- Right side wall of the low plinth between a machine's table and its deck. The mains supply enters here.
- Table top: 620 mm above the floor. Deck underside: 74 mm higher. The front and rear walls' outer faces are 496 mm apart, and this wall covers their ends.
- Main switch: M22 neck, 48 mm square plate outside, 48 mm square body reaching 52 mm inside. EN 60204-1 wants it at least 600 mm above the floor.
- Cable gland: M16, with a 24 mm hexagon nut inside. The lead comes from the rear.
- One pressed-in M4 earth stud.
- The rear wall has a 30 mm foot turned inward along the table.
- Four walls share about 700 N from above.
- 60 a year.

Table, deck and end walls set the outline at 496 × 74 mm, so the work is in placing the openings. The wall is a flat laser-cut blank of 2 mm DC01, welded in and powder coated. Even if it carried all 700 N alone, the 915 mm² left beside its holes would see 0.8 MPa.

Switch and gland both sit at half height, 37 mm up. That leaves 13 mm above and below the switch's 48 mm body and puts its centre 657 mm above the floor.

The gland is at the rear, 200 mm behind the wall's middle, where the lead arrives. Its nut still clears the rear wall's foot. The switch is 80 mm further forward, which leaves about 42 mm between its body and the gland's nut for bending the cores.

The holes are 22.3 mm and 16.3 mm. A 4 mm hole near the middle takes the earth stud. The stud is pressed in before coating; its thread and a 12 mm circle around it on the inside are masked, so that the earth lug sits on bare metal.

CAD program (CadQuery, mm):

```python
"""Plinth right, laid flat with its outside up: x to the rear from the wall's middle, y up from the table."""

import cadquery as cq

STUD_D = 4
SHEET = 2
PLATE = 6
TABLE_Z = 620
BULKHEAD_HOLE = 16.3
DECK_D = 496
DECK_Z = 700
PLINTH_H = DECK_Z - PLATE - TABLE_Z
ISOLATOR_Y = 120
GLAND_Y = 200
MAINS_Z = 657
SWITCH_HOLE = 22.3
PLINTH_STUD = (10, 670)


result = (
    cq.Workplane("XY")
    .box(DECK_D, PLINTH_H, SHEET, centered=(True, False, False))
    .faces(">Z")
    .workplane(origin=(0, 0, SHEET))
    .pushPoints([(PLINTH_STUD[0], PLINTH_STUD[1] - TABLE_Z)])
    .hole(STUD_D)
    .pushPoints([(ISOLATOR_Y, MAINS_Z - TABLE_Z)])
    .hole(SWITCH_HOLE)
    .pushPoints([(GLAND_Y, MAINS_Z - TABLE_Z)])
    .hole(BULKHEAD_HOLE)
)
```
